A tracked robot for sludge tanks has a welded stainless hull with a track unit on each side. Each unit is held at six points, and this part is one such point.

- The hull wall is 6 mm thick. The unit's mounting plate, 8 mm thick, must sit 16 mm outside the wall's outer face.
- An M12 × 30 screw comes through the plate from outside. In service, a deck and the hoses under it keep spanners out of the hull.
- Worst pull along one screw: about 900 N, when the robot turns and its track scrubs sideways. The screw's own preload comes on top.
- The six faces on a side must lie in one plane, and the screws must meet their holes.
- Immersed in wastewater.
- 360 a year.

The part must be spacer and nut in one, since no loose nut can be held inside. A turned boss of 304 does this and welds to the hull without a change of metal.

It stands 16 mm proud with a diameter of 32 mm. A 24 mm spigot, 6 mm long, sits in a hole in the wall, so that the hole places the boss and no jig has to find its centre. The shoulder behind the spigot sets the height against the wall's outer face.

The M12 thread runs right through both lengths, 22 mm. That is exactly what the 30 mm screw has left after the 8 mm plate, and nearly twice the thread's diameter. It is tapped after welding, so that heat cannot distort it. Both ends have 0.5 mm chamfers.

The part in build123d (millimetres):

```python
"""Frame boss."""

from build123d import *

EDGE = 0.5
TRACK_Y = 151
FRAME_GAP = 84
INNER_T = 8
INNER_Y = TRACK_Y - FRAME_GAP / 2 - INNER_T
HULL_HALF = 79
HULL_T = 6
BOSS_D, BOSS_SPIGOT = 32, 24
UP = (Align.CENTER, Align.CENTER, Align.MIN)
DOWN = (Align.CENTER, Align.CENTER, Align.MAX)
d = BOSS_D
length = INNER_Y - HULL_HALF - HULL_T
spigot = BOSS_SPIGOT
spigot_length = HULL_T
thread = 12

with BuildPart() as part:
    Cylinder(d / 2, length, align=UP)
    Cylinder(spigot / 2, spigot_length, align=DOWN)
    chamfer(part.edges().group_by(Axis.Z)[0] + part.edges().group_by(Axis.Z)[-1], EDGE)
    Hole(thread / 2)

result = part.part
```
